A robot's column turns on a hollow gear unit filled with oil, and its cables rise through the middle. This part keeps cables and oil apart. Heights are from the foot of the base.

- Column: a bore of 110 mm in a wall from 400 to 418 mm. The part turns with the column and enters from above.
- Ball bearing of the centre gear: 105 mm bore, at 377 to 390 mm. It comes from below, already pressed into the gear, and must slide on by hand.
- Bearing load: up to 2.1 kN radial, standing still relative to this part.
- Gear and reducer: 106 mm bore around this part, turning at other speeds.
- Lip seal in the base: for a 100 mm shaft, at 176 to 188 mm.
- Cable bundle: 33 mm thick, twisting by ±185°, with its plugs passed through first.
- Motion: up to 123°/s. 300 a year.

Everything here is round and on one axis, so the part is turned from C45 tube. It is 245 mm long, from the seal's lower edge to 3 mm above the column's wall.

The diameters grow upward: 100 mm at the seal, 104.97 at the bearing, 110.1 in the column. The part can thus drop in from above, and gear and seal can follow from below. The top is 0.1 mm over size and is pressed in, which also seals it. The bearing's seat is slightly under size, because the load stands still on the inner ring and does not make it creep. The step to 110.1 mm stops the ring at 390 mm.

Through the gear the 100 mm leave 3 mm of air all round. The bore is 95 mm, as wide as a 2.5 mm wall allows, for the twisting bundle and its plugs. The seal's track is ground and kept free of the zinc coating.

Three details guard the seal and the press fit:

- Lower end: the seal comes lip first, and its free lip is about 98 mm wide. A plain 0.5 mm bevel would start at 99 mm and could fold or cut it. The lowest 5 mm are therefore a smooth cone from 97 to 100 mm, with its end bevelled to 96 mm. The cone ends at 181 mm, below the lip's track.
- Seal's track: S235 has about 120 HB, and the lip would wear a groove into it. The tube is therefore of C45, and its track, from 181 to 188 mm, is induction-hardened to at least 45 HRC. The 2.5 mm wall can warp in this, so the track is ground afterwards.
- Press fit: the 110.1 mm step enters the column with its lower edge first, and a sharp edge would shave the bore. Its lowest 3 mm are therefore a cone from 109.7 to 110.1 mm. This still leaves a shoulder 2.4 mm high for the bearing, and the full fit in the wall, which begins 7 mm above the cone.

The model, in build123d:

```python
"""Cable tube."""

from build123d import *

HERE = Location()
BASE_TOP = 205
ADAPTER_SEAT = 425
A1_GEARS, A1_FACE_WIDTH = 365, 25
TUBE_D, TUBE_SEAL, TUBE_INSIDE = 110, 100, 95  # cable tube through A1


def spun(profile, place=HERE):
    """The solid that a profile of (radius, z) sweeps about the z of place."""
    return place * Solid.revolve(Face(Wire.make_polygon([(r, 0, z) for r, z in profile])), 360, Axis.Z)


def turn(profile, place=HERE, mode=Mode.ADD):
    add(spun(profile, place), mode=mode)


def disc(d, z0, z1, place=HERE, mode=Mode.ADD, bore=0):
    turn([(bore / 2, z0), (d / 2, z0), (d / 2, z1), (bore / 2, z1)], place, mode)


def diameters(d):
    """At the start and the end of a step; a cone is given by both."""
    return d if isinstance(d, tuple) else (d, d)


def stepped(start, *steps, edge=0.5):
    """The profile of a shaft from its start and the (diameter, end) of each step, with a lead-in at both ends."""
    side, z = [], start
    for d, end in steps:
        a, b = diameters(d)
        side, z = [*dict.fromkeys([*side, (a / 2, z), (b / 2, end)])], end
    return [(0, start), (side[0][0] - edge, start), (side[0][0], start + abs(edge)), *side[1:-1], (side[-1][0], z - abs(edge)), (side[-1][0] - edge, z), (0, z)]


TUBE_SPAN, A1_BEARING = (BASE_TOP - 29, ADAPTER_SEAT - 4), A1_GEARS + A1_FACE_WIDTH - 13
# Lower diameter and length of the cones that open the seal's lip and lead the press fit into the column
LIP_LEAD, PRESS_LEAD = (97, 5), (109.7, 3)
# The seal's track, from the first cone's end to 188, is induction-hardened and then ground
CABLE_TUBE = (TUBE_SPAN[0], ((LIP_LEAD[0], TUBE_SEAL), TUBE_SPAN[0] + LIP_LEAD[1]), (TUBE_SEAL, A1_BEARING), (104.97, A1_BEARING + 13),
              ((PRESS_LEAD[0], TUBE_D + 0.1), A1_BEARING + 13 + PRESS_LEAD[1]), (TUBE_D + 0.1, TUBE_SPAN[1]))

with BuildPart() as p:
    turn(stepped(*CABLE_TUBE))
    disc(TUBE_INSIDE, *TUBE_SPAN, mode=Mode.SUBTRACT)

result = p.part
```
